Please design the bracket that carries the arm of a bench bag sealer. Datum: the hinge pin's axis, x toward the jaw, y along the pin, z up.

The 10 mm pin turns in your part. Between your bearings sits the arm's hub, 58 mm wide. The body's flat seat lies at z −25, x −16 to 18, y ±27, with M5 threads at x 0, y ±20.5; the bracket must line itself up there. A rubber stop for the arm is glued to your upper face over x −23 to −5.5, y ±24; its thickness will be matched to yours.

In front, at x 20 to 43, the body has an opening where a lever swings, with 26 mm free between its cheeks. From x 31 on, the spring that pulls the heating ribbon taut stands in it, up to z −26 and live at 31 V; ribbons are hooked on from above, so leave it clear and free to move. Keep fingers out as far as you can.

When the arm flies open, the stop is pushed down and the pin up with about 1.1 kN. Dry room; 10,000 a year.

The knock decides the thickness. Each ear is pulled up with 550 N, 10.5 mm outside its screw: 5.8 N·m on a section 35 mm wide less a 9.5 mm countersink. In 3 mm steel that is about 150 MPa; in 2 mm it would be 340 MPa, close to the yield of S355. So it is 3 mm S355, bent to a U with 3 mm inside radii.

The ears stand 59 mm apart, 0.5 mm clear of the hub on each side. Their 10 mm holes are reamed in line after bending, since bending alone would not hold them true. Countersunk screws centre the bracket by their cones.

Two tongues grow from the base. The rear one reaches x −23 and carries the rear of the rubber stop. The front one, 22 mm wide, reaches x 26.5 between the lever's cheeks and covers part of the opening. It stops over 4 mm short of the ribbon's live spring, so the front 16.5 mm of the opening stay uncovered. A progressive die makes the blank and bends; nickel plating protects it.

The part in CadQuery (millimetres):

```python
"""Hinge bracket."""

import cadquery as cq

SEAT_Z = 147
PIN_Z = 172
PIN_D = 10
PIN_L = 70
BRACKET_T, BRACKET_R, BRACKET_L, BRACKET_Y, EAR_TOP, BRACKET_SCREW_Y = 3, 3, 35, 29.5, 14, 20.5
GUARD_X, GUARD_Y = 26.5, 11  # a tongue of the bracket that covers the rear of the lever's opening against fingers
BUFFER_REAR = -23
BUFFER_Y = 24
CSK_D = 9.5

BOTTOM = SEAT_Z - PIN_Z
FLOOR = BOTTOM + BRACKET_T

# the folded sheet
bracket = (
    cq.Workplane("XY", origin=(0, 0, BOTTOM))
    .box(BRACKET_L, 2 * (BRACKET_Y + BRACKET_T), EAR_TOP - BOTTOM, centered=(True, True, False))
    .edges("|X and <Z")
    .fillet(BRACKET_R + BRACKET_T)
)
inside = (
    cq.Workplane("XY", origin=(0, 0, FLOOR))
    .box(BRACKET_L, 2 * BRACKET_Y, EAR_TOP - FLOOR, centered=(True, True, False))
    .edges("|X and <Z")
    .fillet(BRACKET_R)
)

# the side view of the ears
ear = (
    cq.Workplane("XZ", origin=(0, PIN_L / 2, 0))
    .polyline([
        (BRACKET_L / 2, -30),
        (BRACKET_L / 2, -10),
        (BRACKET_L / 2 - 5, EAR_TOP),
        (-BRACKET_L / 2 + 5, EAR_TOP),
        (-BRACKET_L / 2, -10),
        (-BRACKET_L / 2, -30),
    ])
    .close()
    .extrude(PIN_L)
    .edges(cq.selectors.BoxSelector((-BRACKET_L, -1, -11), (BRACKET_L, 1, -9)))
    .fillet(20)
    .edges("|Y and >Z")
    .fillet(14)
)

guard = (
    cq.Workplane("XY", origin=(BRACKET_L / 2, 0, BOTTOM))
    .box(GUARD_X - BRACKET_L / 2, 2 * GUARD_Y, BRACKET_T, centered=(False, True, False))
    .edges("|Z and >X")
    .fillet(3)
)
# under the buffer
ledge = (
    cq.Workplane("XY", origin=(BUFFER_REAR, 0, BOTTOM))
    .box(-BRACKET_L / 2 - BUFFER_REAR, 2 * BUFFER_Y, BRACKET_T, centered=(False, True, False))
    .edges("|Z and <X")
    .fillet(2)
)

pin = cq.Workplane("XZ", origin=(0, PIN_L / 2, 0)).circle(PIN_D / 2).extrude(PIN_L)

result = (
    bracket.cut(inside)
    .intersect(ear)
    .union(guard)
    .union(ledge)
    .cut(pin)
    .copyWorkplane(cq.Workplane("XY", origin=(0, 0, FLOOR)))
    .pushPoints([(0, -BRACKET_SCREW_Y), (0, BRACKET_SCREW_Y)])
    .cskHole(5.5, CSK_D, 90)  # the screws' cones line the bracket up with the threads in the body's seat
)
```
